A robot's wrist has two toothed belts in a shallow case on its side, and this part closes it against metal dust. The datum is midway between the belt shafts, on the joint face, with y up. The shafts lie at x = ±127.5. Pulleys of 72 mm diameter turn there and at (27.5, −15.6), rising 9 mm above the joint; a screw head at (33.5, −15.6) rises 11. To tension its belt, the pulley beside that screw swings about it on a radius of 6 mm, with its centre at the lowest at (33.5, −21.6). The case's outline wraps circles of radius 54 at (±127.5, 0) and (±27.5, −17). Its rim has ten M4 threads, 10 deep: at (±127.5, ±48.5), (±42.5, 48.5), (±27.5, −65.5) and (±176, 0). The cover comes off to tension belts, and should add little weight and width at the arm's end. Yearly quantity: 400.

The outline follows the case, and A356 cast in sand gives that shape with a closed roof at 400 a year for a simple pattern. The cover stands 16 high. Its hollow is 12 deep under a 4 mm roof, with 3° of draft so that it leaves the mould. The pulleys get about 5 mm all round. But when the pulley on the eccentric is swung right down, its rim would cut 0.3 mm into the cast side wall: it needs 41.5 mm from the line between the outline's circle centres, and the hollow has 41.2 there. So a recess of 88 mm diameter, 11 deep, is milled about the eccentric's screw at (33.5, −15.6). The rim sweeps 36 + 6 = 42 mm from that screw and the recess has 44, which leaves 2 mm at every angle, however the casting scatters. The outline and the screws stay where the case has them. Only 1 mm is left above the highest screw head, so that depth must be checked on the first castings.

The side wall is about 12 thick at the joint, and 10 at the recess, wide enough for the screws and for a bead of liquid gasket. Only the joint face, the recess, the screw seats and the holes are machined.

Each M4 screw sits in a 12 mm spot face at 8 mm height, so an M4 × 16 reaches 8 mm into its thread. The spot faces are set 2 mm further out than the screws. That leaves about 3 mm of metal, and about 2.5 at (±127.5, −48.5), toward the as-cast hollow, which can scatter. At (27.5, −65.5) about 2.2 is left toward the recess, which is milled and so doesn't scatter with the casting.

The part in CadQuery (millimetres):

```python
"""Belt cover."""

import math
import cadquery as cq

CLEARANCE = {3: 3.4, 4: 4.5, 5: 5.5, 6: 6.6, 8: 9, 12: 13.5, 16: 17.5, 20: 22}
CROSS_X = -255
COVER_H = 16
CASE_R = 54
CASE_ROOM = 43
COVER_SEAT_D, COVER_SEAT_OUT = 12, 2  # the belt cover's screw seats stand this far outside their screws, clear of its hollow
IDLERS_X = {"A6": -155, "A5": -100}
CASE_BULGE = 17
IDLER_DROP, IDLER_THROW, PULLEY_RIM = 15.6, 6, 72  # the A5 idler's pulley swings about its screw to tension the belt
IDLER_GAP, IDLER_ROOM = 2, 11  # what its rim keeps clear at every angle; depth of the recess milled for it

COVER_R, CASE_FACE = (CASE_R + CASE_ROOM) / 2, (2 * CASE_R - CROSS_X + 8, 2 * CASE_R + CASE_BULGE + 8)
CASE_CORNERS = [(CROSS_X / 2, 0), *[(x - CROSS_X / 2, -CASE_BULGE) for x in IDLERS_X.values()], (-CROSS_X / 2, 0)]
COVER_SCREWS, COVER_SEATS = ([*[(k * CROSS_X / 6, r) for k in (-3, -1, 1, 3)], *[(x, y - r) for x, y in CASE_CORNERS], *[(side * (r - CROSS_X / 2), 0) for side in (-1, 1)]]
                             for r in (COVER_R, COVER_R + COVER_SEAT_OUT))


def case_outline(radius, z):
    return cq.Workplane("XY", origin=(0, 0, z)).polyline(CASE_CORNERS).close().offset2D(radius).val()


def pad(radius, z, height, taper, edge):
    """A drafted boss with a rounded top edge."""
    top_radius = radius - height * math.tan(math.radians(taper))
    boss = cq.Solid.makeLoft([case_outline(radius, z), case_outline(top_radius, z + height)], True)
    return cq.Workplane(obj=boss).faces(">Z").edges().fillet(edge)


belt_cover_outside = pad(CASE_R, -2, COVER_H + 2, taper=3, edge=5)
belt_cover_room = pad(CASE_ROOM - 1, -6, COVER_H + 2, taper=3, edge=3)

joint_face = cq.Workplane("XY", origin=(0, -CASE_BULGE / 2, -3)).box(*CASE_FACE, 3, centered=(True, True, False))
idler_recess = (
    cq.Workplane("XY", origin=(IDLERS_X["A5"] - CROSS_X / 2 + IDLER_THROW, -IDLER_DROP, 0))
    .circle(PULLEY_RIM / 2 + IDLER_THROW + IDLER_GAP)
    .extrude(IDLER_ROOM)
)
screw_seats = cq.Workplane("XY", origin=(0, 0, 8)).pushPoints(COVER_SEATS).circle(COVER_SEAT_D / 2).extrude(COVER_H - 7)
screw_holes = cq.Workplane("XY", origin=(0, 0, -1)).pushPoints(COVER_SCREWS).circle(CLEARANCE[4] / 2).extrude(COVER_H)

result = (
    belt_cover_outside
    .cut(belt_cover_room)
    .cut(joint_face)
    .cut(idler_recess)
    .cut(screw_seats)
    .cut(screw_holes)
)
```
